- Mechanical limit of a robot's elbow: it stands in the upper arm and runs in an arc groove of the elbow, between two elastic buffers.
- Datum: the arm's inner wall face; the part's centre is 63 mm from the elbow axis.
- Arm wall: 23 mm thick, to be bored to suit. Its outer boss has two M4 threads, 9.5 mm either side of centre, on a line square to the radius.
- Groove: begins 2 mm beyond the inner face, 15 mm deep, 19 mm wide; its centre line is 59 mm from the elbow axis.
- Beside the boss: a reducer flange of 55 mm radius about the elbow axis.
- Must go in and out from the outside with the elbow in place.
- Load: 2.2 kN from the drive; up to 5.2 kN at the end of a runaway, centred 9 mm from the inner face. No lasting bend.
- Quantity: 300 a year.

This pin has to survive a runaway, because the buffers take the energy. The worst moment is 5.2 kN × 9 mm = 47 N m. On a 10 mm pin that is about 480 MPa. Quenched and tempered 42CrMo4 yields at 750 MPa or more, so it stays straight.

The shank is 39 mm long: 23 in the wall, 2 across the gap and 14 in the groove, 1 mm short of its floor. It is turned to 9.97 mm and slides into a reamed hole, so that it can be withdrawn from outside.

A head 28 mm across and 3 mm thick keeps it in. Two 4.5 mm holes take the M4 screws, which carry no stop load.

A full round head would run into the reducer. One side is milled flat 7 mm from the centre, which puts it at 56 mm from the elbow axis and leaves 1 mm. The pin is turned from bar and blackened.

The part in FreeCAD (millimetres):

```python
"""J3 stop pin.

z = 0 is the underside of its head, on the arm's outer boss, 23 mm outside the inner wall face.
The shank points to -z, and the flat, on the -x side, faces the elbow axis.
"""

import FreeCAD as App
import Part
from FreeCAD import Vector

CLEAR = {3: 3.4, 4: 4.5, 5: 5.5, 6: 6.6, 8: 9, 10: 11}  # ISO 273 medium
PLAY = 0.03  # between an H7 bore and the pilot or the bonded bearing in it
J3_STOP_D = 10
J3_STOP_L = 39
J3_STOP_HEAD, J3_STOP_HEAD_T, J3_STOP_FLAT, J3_STOP_SCREWS = 28, 3, 7, [(0, -9.5), (0, 9.5)]  # its head is screwed down, and has a flat beside the reducer
EDGE = 0.3

shank = Part.makeCylinder((J3_STOP_D - PLAY) / 2, J3_STOP_L, Vector(0, 0, -J3_STOP_L))
head = Part.makeCylinder(J3_STOP_HEAD / 2, J3_STOP_HEAD_T)
pin = shank.fuse(head).removeSplitter()

# The free edges are broken: the shank's end and both rims of the head
rims = [
    e for e in pin.Edges
    if isinstance(e.Curve, Part.Circle)
    and (e.CenterOfMass.z < -J3_STOP_L + 0.01 or e.Curve.Radius > J3_STOP_HEAD / 2 - 0.01)
]
pin = pin.makeChamfer(EDGE, rims)

# screws
for x, y in J3_STOP_SCREWS:
    pin = pin.cut(Part.makeCylinder(CLEAR[4] / 2, J3_STOP_HEAD_T + 2, Vector(x, y, -1)))

# flat
pin = pin.cut(Part.makeBox(
    J3_STOP_HEAD, 2 * J3_STOP_HEAD, J3_STOP_HEAD_T + 2,
    Vector(-J3_STOP_FLAT - J3_STOP_HEAD, -J3_STOP_HEAD, -1)))

result = pin
Part.show(result)
```
